A toy's drum is a translucent ABS bowl that needs a top for two sticks to beat on. Heights are from the bowl's rim, radii from its axis.

The rim has an outer radius of 27.4 mm, with a 0.5 mm chamfer, and the bowl's wall is 1.5 mm. Just inside stand six bosses with blind holes 15 mm deep, evenly spaced on a radius of 24.3 mm. One hole is 2.25 mm across. The one opposite is a slot, 2.25 mm wide and 2.6 mm long, pointing at the axis. The other four are 2.6 mm.

The sticks end in balls of 4.7 mm radius, which land 18 mm to either side of the middle, at +1.2 mm, with under 0.5 N. A child may press on the middle with 20 N. The top must not come off in play. Indoors; 100,000 a year.

The sticks land 1.2 mm above the rim, so the skin fills that height and is 1.2 mm thick. For 20 N from a fingertip 10 mm across, the flat-plate formula gives about 21 MPa, half of what ABS yields at. ABS also lets solvent cement on the rim join lid and bowl for good, without screws.

Six pegs, 2.2 mm across and 4.5 mm long, go into the holes. The close hole and the slot locate the lid, and the other four pegs have room for the scatter between two mouldings. Their tips are chamfered to find the holes.

A raised edge, 0.3 mm above the skin, frames the drum. The skirt hangs 7.5 mm below the bowl's rim and hides the joint. It clears the bowl by about 0.4 mm, so it never fights the pegs. The lid is moulded in one straight draw.

The model, in build123d:

```python
"""Drum lid. Its origin is on the axis, level with the top of the raised edge, 1.5 mm above the bowl's rim."""

import math
from build123d import *

LEAST_DRAFT = 0.5
LID_R = 29
LID_H = 9
BOWL_R = 27.3
DRUM_WALL = 1.5
SKIN_DROP = 0.3  # the drum's skin lies inside a rim
DRUM_PEGS = 6
DRUM_PEG_R = 24.3
DRUM_PEG_D = 2.2
Z = Vector(0, 0, 1)


def pin(d, at, way, length, draft=0):
    """A round boss or hole, d across at its start, that widens by the draft as it runs."""
    end = d / 2 + length * math.tan(math.radians(draft))
    place = Plane(origin=at, z_dir=way)
    return Solid.make_cone(d / 2, end, length, place) if draft else Solid.make_cylinder(d / 2, length, place)


bore = BOWL_R + 0.5
with BuildPart() as lid:
    with BuildSketch(Plane.XZ) as profile:
        Polygon((0, -SKIN_DROP), (LID_R - 1.6, -SKIN_DROP), (LID_R - 1.3, 0), (LID_R - 0.4, 0), (LID_R - 0.25, -LID_H / 2), (LID_R + 0.1, -LID_H / 2 - 0.5), (LID_R + 0.2, -LID_H),
                (bore + 0.25, -LID_H), (bore + 0.1, -LID_H + 0.6), (bore, -DRUM_WALL), (0, -DRUM_WALL), align=None)
        fillet(profile.vertices().group_by(Axis.Y)[-1].sort_by(Axis.X)[-1], 0.6)
        fillet(profile.vertices().sort_by_distance((bore, -DRUM_WALL, 0))[0], DRUM_WALL / 2)
    revolve(axis=Axis.Z)
    with PolarLocations(DRUM_PEG_R, DRUM_PEGS):
        add(pin(DRUM_PEG_D, Z * -DRUM_WALL, -Z, 4.5, -LEAST_DRAFT))
    chamfer([e for e in lid.edges().filter_by(GeomType.CIRCLE) if e.radius < 2 and e.center().Z < -5], 0.3)

result = lid.part
```
